Two front posts of a welded clean-room rack carry its upper shelves and hide the cables from the base to a console on top. Measured from the post's foot, shelf surfaces lie at 20 and 480 mm, with 20 mm deep edges, and the top shelf's underside at 938.8 mm. On the rearward side, closed tubular rails 26.9 mm in diameter are welded on at 160, 318, 620 and 778 mm. Cables up to 6 mm thick, in 14 mm snap-in bushings, must enter and leave on that same side, hidden behind the lowest and highest shelves' edges. A side push of up to 250 N at the top is shared by four posts. Annual need: 400.

A round tube is column, cable duct and wipeable surface in one. I saw it from brushed 304 tube, 26.9 x 1.2 mm, to 938.8 mm, so it passes through the lower shelves and ends under the top one.

Each post's share of the push is 63 N. Between shelves 460 mm apart that bends it with about 14 N m, or 25 MPa at the upper port. The 24.5 mm bore takes the cables easily.

Two 14 mm ports lie at 9.5 and 929.5 mm, near the ends but with over 2 mm of metal left, so the shelves' edges cover them. Four 4 mm holes open into the rails: air heated by welding would otherwise have no way out of a closed rail.

All six holes go through one wall only and lie in one line, so a single drill jig makes them and the outer side stays unbroken.

The part in CadQuery (millimetres):

```python
"""Front post."""

import cadquery as cq

SHELF_LEVELS = (320, 780, 1240)
SHELF_EDGE = 20
SHELF_T = 1.2
TUBE_D = 26.9  # posts and rails, ISO 1127 tube
TUBE_WALL = 1.2
RAIL_RISES = (140, 298)  # above each of the two lower shelves
POST_FOOT = SHELF_LEVELS[0] - SHELF_EDGE  # the posts pass through the lower shelves
POST_L = SHELF_LEVELS[2] - SHELF_T - POST_FOOT
POST_PORT_D, POST_PORTS = 14, [level - 10.5 for level in SHELF_LEVELS[::2]]  # cable ways of the front posts, behind the shelves' edges
RAIL_VENT_D = 4  # lets the weld's heat out of each rail
RAIL_LEVELS = [level + rise for level in SHELF_LEVELS[:2] for rise in RAIL_RISES]

VENTS = [(RAIL_VENT_D, z) for z in RAIL_LEVELS]
PORTS = [(POST_PORT_D, z) for z in POST_PORTS]
holes = VENTS + PORTS

post = (
    cq.Workplane("XY")
    .circle(TUBE_D / 2)
    .circle(TUBE_D / 2 - TUBE_WALL)
    .extrude(POST_L)
)
for d, z in holes:
    post = post.cut(
        cq.Workplane("YZ").center(0, z - POST_FOOT).circle(d / 2).extrude(-TUBE_D)
    )

result = post
```
